An accessory hose may be led up past the lifting eye of a bench vacuum pump. Design a small guide that stands between the two, so that the hose stays out of the hook's way.

It goes on the flat, upright face of the lifting plate, under the washer (16 mm across) of an M8 bolt that is already there. Take that bolt as the datum. The eye is 22 mm wide, centred 45 mm to one side and 27 mm up. Leave at least 12 mm free beside it for the hook. The guide should reach from the bolt's level to 36 mm above it, near the top of the eye.

A switch box stands 23 mm in front of the plate's face. The hose only leans on the guide, with an estimated 10 N; no lifting force passes through. Indoor air, 13 to 40 °C. 3,000 a year.

A hose that only leans needs a fence, not a clamp. I make an angle from 2 mm DC01 sheet: laser cut, bent once, deburred and painted.

One leg lies flat under the bolt's washer. The other stands 11 mm out from the plate, 12 mm short of the switch box. Its far face is 18 mm from the bolt, which leaves 16 mm to the edge of the eye for the hook.

The angle is 46 mm tall, from 9 mm below the bolt to 37 mm above it, so the fence runs beside nearly the whole eye.

The single 9 mm hole ends more than 9 mm from the start of the bend. It keeps its shape, and the washer lies on flat metal. If the hose pushes at the very top, it turns the bracket with 10 x 37 = 370 N mm, little for the grip of a tightened M8 bolt.

The flat leg's upper outer corner is cut off on a slant, clear of the washer.

The model, in build123d:

```python
"""Hose bracket. The upright angle beside the lifting eye.

The origin lies on the plate's face, 14 mm above the bolt's middle; x points toward the eye, y up and z out from the plate.
"""

from build123d import *

HOSE_BRACKET_T = 2


def strip(path, t, width):
    """Sheet bent along a middle line of (x, z), with an inner radius of one thickness."""
    with BuildPart() as sheet:
        with BuildSketch(Plane.XZ):
            with BuildLine():
                FilletPolyline(*path, radius=1.5 * t)
            trace(line_width=t)
        extrude(amount=width / 2, both=True)
    return sheet.part


HOSE_PATH, HOSE_BRACKET_H, HOSE_BOLT_Y = [(-10, HOSE_BRACKET_T / 2), (17, HOSE_BRACKET_T / 2), (17, 11)], 46, -14

with BuildPart() as bracket:
    add(strip(HOSE_PATH, HOSE_BRACKET_T, HOSE_BRACKET_H))
    with BuildSketch():
        Polygon((-10, HOSE_BOLT_Y + 9), (8, HOSE_BRACKET_H / 2), (-10, HOSE_BRACKET_H / 2), align=None)
        with Locations((0, HOSE_BOLT_Y)):
            Circle(9 / 2)
    extrude(amount=HOSE_BRACKET_T, mode=Mode.SUBTRACT)

result = bracket.part
```
